Two beams in each furnace cabinet, 40 a year, run from front to back under the roof and tie in the tubes that carry cables and hoses. Each lies between two cross rails, 60 mm high, whose inner faces are 1,188 mm apart; measured from the front one, 40 mm square tubes butt against the left beam at 320 mm (right flank) and 665 mm (underside), and against the right beam at 320 mm (left flank) and 594 mm (right flank). Cable saddles with 5 mm pegs sit on the right flanks, at 400, 505 and 610 mm on the left beam and at 505 mm on the right one, and with its share of the 35 kg roof sheet a beam carries about 200 N.

The load is small: 200 x 1,188 / 4 / 12,000 = 5 MPa in a 60 x 60 x 3 mm tube. The joints set the section instead. At 60 mm high the tube lies flush with the cross rails above and below, so the roof sheet rests on one level. Its corners are rounded by 6 mm, which leaves a flat 48 mm wide, and a 40 mm tube can be welded on with 4 mm to spare on each side.

It is S235 tube, sawn square to 1,188 mm and drilled. Both beams get the same three 5 mm holes at mid-height of one flank. The right beam uses only the middle one, and the tube welded on at 594 mm covers the third. That costs two spare holes and saves a second kind of piece.

The part in CadQuery (millimetres):

```python
"""Top bearer. The origin is at its middle, 594 behind the front cross rail; x points right, y to the rear, z up."""

import cadquery as cq

DEPTH = 1425
SHEET = 2
FASCIA = 75
SIDE_LENGTH = DEPTH - SHEET - FASCIA
MID_Y = FASCIA + SIDE_LENGTH / 2
RAIL, POST, TUBE_WALL, TUBE_R = 80, 60, 3, 6
BEARER_LENGTH = SIDE_LENGTH - 2 * RAIL
TIE_HOLE = 5
FLANK_TIES = (555, 105)                         # the first saddle, from the cabinet's front (400 from the front cross rail), and the pitch


def rounded_bar(side, radius, length):
    return cq.Workplane("XZ").rect(side, side).extrude(length / 2, both=True).edges("|Y").fillet(radius)


side = POST
length = BEARER_LENGTH
first, pitch = FLANK_TIES

result = (
    rounded_bar(side, TUBE_R, length)
    .cut(rounded_bar(side - 2 * TUBE_WALL, TUBE_R - TUBE_WALL, length))
    .copyWorkplane(cq.Workplane("YZ", origin=(side / 2, 0, 0)))
    .pushPoints([(first + k * pitch - MID_Y, 0) for k in range(3)])
    .hole(TIE_HOLE, side / 2)
)
```
